Under each rotor of a drone, a hollow mount houses a motor controller, and this cover closes it from below. The datum is the rotor's axis, with x pointing away from the aircraft. The mount's lower rim is 54 mm wide from x = -18 to its rounded nose at x = 40, and narrows to 35 mm at x = -44, where a 4 mm step ends it. M3 threads lie at x = 32.5, y = ±19.5 and x = -23, y = ±20.5. The controller, 50 x 30 mm and 60 g, is bonded to the cover's inner face, centred at x = 10, and must lose its heat through it. A 5 mm signal lamp shows at x = -31. Expect propeller wash, pesticide mist and rinsing. 600 a year.

Heat decides the material. The controller sits on this cover and the propeller's wash passes round it, so I use 6061 aluminium where a plastic lid would insulate. A flat 2 mm plate is stiff enough for 60 g and stays within the 4 mm step at the back of the mount.

It is laser cut and anodised, with no bends. The outline follows the mount's rim, with a 16 mm radius at each nose corner and a 20 mm blend where the sides begin to narrow. The back edge stops at x = -43.7, which leaves 0.3 mm to the step, so the cover always seats on the rim.

Four 3.4 mm holes take the M3 screws, and a 5.1 mm hole takes the lamp. Controller and lamp come down together with the cover for service.

A bare joint between cover and rim would let mist and rinsing water creep in to the controller's connections and stop a rotor in flight. So at assembly the cover is bedded on an unbroken 2 mm bead of neutral-cure silicone, laid along the rim. At the four screws the bead passes on the inner side of the holes, because water can also get in under the screw heads. The lamp is glued into its hole, and the glue fills the gap all round. Cut the bead to open the mount, and lay a new one each time it is closed.

The part in build123d (millimetres):

```python
"""Mount cover."""

from build123d import *

CLEAR = {2.5: 2.9, 3: 3.4, 4: 4.5, 5: 5.5, 6: 6.6}
POD_HALF, POD_NOSE, POD_WAIST, POD_BACK = 27, 40, -18, -44
COVER_T = 2
SOCKET_W = 35
COVER_SCREWS = [(x, s * y) for x, y in ((32.5, 19.5), (-23, 20.5)) for s in (-1, 1)]
LAMP_AT = (-31, 0)


def blend(sketch, point, r):
    fillet(sketch.vertices().sort_by_distance((*point, 0))[0], r)


def outline(corners):
    """A polygon; a third number rounds that corner."""
    with BuildSketch() as sketch:
        Polygon(*[c[:2] for c in corners], align=None)
        for c in corners:
            if len(c) > 2:
                blend(sketch, c[:2], c[2])
    return sketch.sketch


def holes(points, d):
    with Locations(*points):
        Circle(d / 2, mode=Mode.SUBTRACT)


def pod_outline(inset=0, back=POD_BACK):
    half, slope = POD_HALF - inset, (POD_HALF - SOCKET_W / 2) / (POD_WAIST - POD_BACK)
    tail = half - slope * (POD_WAIST - back)
    side = [(back, -tail, 4.5) if inset else (back, -tail), (POD_WAIST, -half, 20 - inset), (POD_NOSE - inset, -half, 16 - inset)]
    return outline(side + [(c[0], -c[1], *c[2:]) for c in side[::-1]])


with BuildPart() as cover:
    with BuildSketch():
        add(pod_outline(0, POD_BACK + 0.3))
        holes(COVER_SCREWS, CLEAR[3])  # the bead of silicone on the rim passes inside these
        holes([LAMP_AT], 5.1)
    extrude(amount=COVER_T)

result = cover.part
```
